A cover is needed over the steering sensor and machinery frame at a forklift's left rear, 100 a year. Heights are from the frame's top; x is from the truck's centre line, y forward from its rear face. It lies between the left panel at x -535, a partition at x 42 that ends level with the frame, the dashboard at y 385 and the rear door, whose inner face is at y 3 and bends round the left corner. The door's upper edge is 130 high at the left, steps down to 70 between x -376 and -328, and ends at 35 by the partition. The door hinges at (-535.5, 170), and its left edge swings in to x -527.5 as it opens; its right edge is turned forward at x 43, as far as y 30. The steering column, 36 mm thick, rises at (-146, 175) to a 205 mm handwheel, its rim's underside 98 high. Two M6 posts, 125 high, stand at (-460, 190) and (-460, 330). A driver may rest an arm on it.

A large, shallow shell in small numbers suits vacuum forming: one tool, no pressure. I use ABS with a 3 mm wall. The shell is about 568 × 375 mm in plan and 128 high.

The roof follows the door's edge to within about 10 mm, so the door closes on a matching line. That also puts the high part left of the handwheel; under the rim the roof is at most 60 mm high, which leaves 38 mm for fingers.

All sides lean in by 3° so that the shell leaves the tool. Upright corners have radii of 25 mm or more at the foot and 18 or more at the top, the roof's edge has 12, and the step is a slope, so the sheet does not thin at sharp places.

Two screws hold it on the posts. Its rim is drawn 0.5 mm above the frame, and a resting arm presses it down onto steel. But both screws are at the left: the right end, 500 mm from them, sags through that gap and will rattle on the frame as the truck rolls. A self-adhesive felt strip, 1 mm thick and 10 wide, must go on the frame under the rim's right side. A 40 mm hole clears the column by 2 mm all round.

The part in build123d (millimetres):

```python
"""Hood. z is up from the floor: the frame's top, from which the brief counts heights, is at z 1180."""

from functools import cache
from math import radians, tan
from build123d import *

CLEAR = {4: 4.5, 5: 5.5, 6: 6.6, 8: 9, 10: 11, 12: 13.5, 16: 17.5}  # ISO 273 medium clearance holes
HANGING = (Align.CENTER, Align.CENTER, Align.MAX)


def across(y):
    """Where a plate drawn in (x, z) stands; its thickness runs aft of y."""
    return Plane.XZ.offset(-y).location


def spots(place, points, z=0):
    return [place * Pos(u, v, z) for u, v in points]


BODY_HALF = 545
CORNER_R = 100
CORNER_Y = 150
FACET = 18
KNEE_Y = CORNER_Y - CORNER_R * tan(radians(45 - FACET / 2))
FACET_X = BODY_HALF - KNEE_Y / tan(radians(FACET))
BODY_CORNER = [(BODY_HALF, KNEE_Y, CORNER_R), (FACET_X, 0, CORNER_R)]
PARTITION_X = 46
PARTITION_T = 4
DOOR_STEP = 1250
DOOR_LOW = 1215
HOOD_Z = 1180
SHELL_T = 3
RIM_GAP = 0.5
HOOD_TOP = 1308
HOOD_FRONT = 383
HOOD_SCREWS = [(-460, 190), (-460, 330)]
WHEEL_AT = (-146, 175)


def outline(*corners):
    """A face through corners (u, v); a third number is a radius, or a chamfer if it is negative."""
    with BuildSketch() as sketch:
        Polygon(*(corner[:2] for corner in corners), align=None)
        for u, v, *size in corners:
            if size and size[0]:
                vertex = sketch.vertices().sort_by_distance((u, v, 0))[0]
                fillet(vertex, size[0]) if size[0] > 0 else chamfer(vertex, -size[0])
    return sketch.sketch


def inset(path, depth, closed=False):
    """The path that runs to the left of this one, with its bends concentric."""
    points, moved = [Vector(*corner[:2]) for corner in path], []
    for k, here in enumerate(points):
        before = (here - points[k - 1]).normalized() if k or closed else None
        after = (points[(k + 1) % len(points)] - here).normalized() if k + 1 < len(points) or closed else before
        before = after if before is None else before
        normal = Vector(-before.Y - after.Y, before.X + after.X) / (1 + before.dot(after))
        radius = [max(r - depth if before.cross(after).Z > 0 else r + depth, 0) for r in path[k][2:]]
        moved.append((here.X + normal.X * depth, here.Y + normal.Y * depth, *radius))
    return moved


def pad(face, height, at=Location(), mode=Mode.ADD):
    extrude(at * face, height, dir=Plane(at).z_dir, mode=mode)


def holes(diameter, places, depth=None):
    """Through holes, or holes that go down from each place by depth."""
    with Locations(*places):
        Hole(diameter / 2) if depth is None else Cylinder(diameter / 2, depth, align=HANGING, mode=Mode.SUBTRACT)


def body_path(start_y, *rest):
    """The right rear corner of the body in plan, from the rear face round to the side."""
    return [*rest, *reversed(BODY_CORNER), (BODY_HALF, start_y)]


def flipped(path):
    return [(-u, *rest) for u, *rest in reversed(path)]


def hood_body(wall=0):
    start, *corner, end = [(u + 11, *rest) for u, *rest in inset(flipped(body_path(HOOD_FRONT, (0, 0))), 8)]
    edge = PARTITION_X - PARTITION_T - RIM_GAP
    plan = [(*start, 25), *corner, (edge, end[1], 25), (edge, HOOD_FRONT, 25)]
    crown = [(60, DOOR_LOW - 3), (-315, DOOR_STEP - 4, 40), (-385, HOOD_TOP, 45), (-600, HOOD_TOP)]
    with BuildPart() as part:
        extrude(Pos(0, 0, HOOD_Z + RIM_GAP) * outline(*inset(plan, wall, closed=True)), 135, taper=3)
        pad(outline(*inset(crown, wall), (-600, HOOD_Z), (60, HOOD_Z)), 500, across(450), Mode.INTERSECT)
        roof = [face for face in part.faces() if face.normal_at().Z > 0.5]
        fillet([edge for face in roof for edge in face.edges() if sum(edge in other.edges() for other in roof) == 1], 12 - wall)
    return part.part


@cache
def make_hood():
    with BuildPart() as part:
        add(hood_body())
        add(hood_body(SHELL_T), mode=Mode.SUBTRACT)
        holes(CLEAR[6], spots(Location(), HOOD_SCREWS, HOOD_TOP))
        holes(40, [(*WHEEL_AT, HOOD_TOP)])
    return part.part


result = make_hood()
```
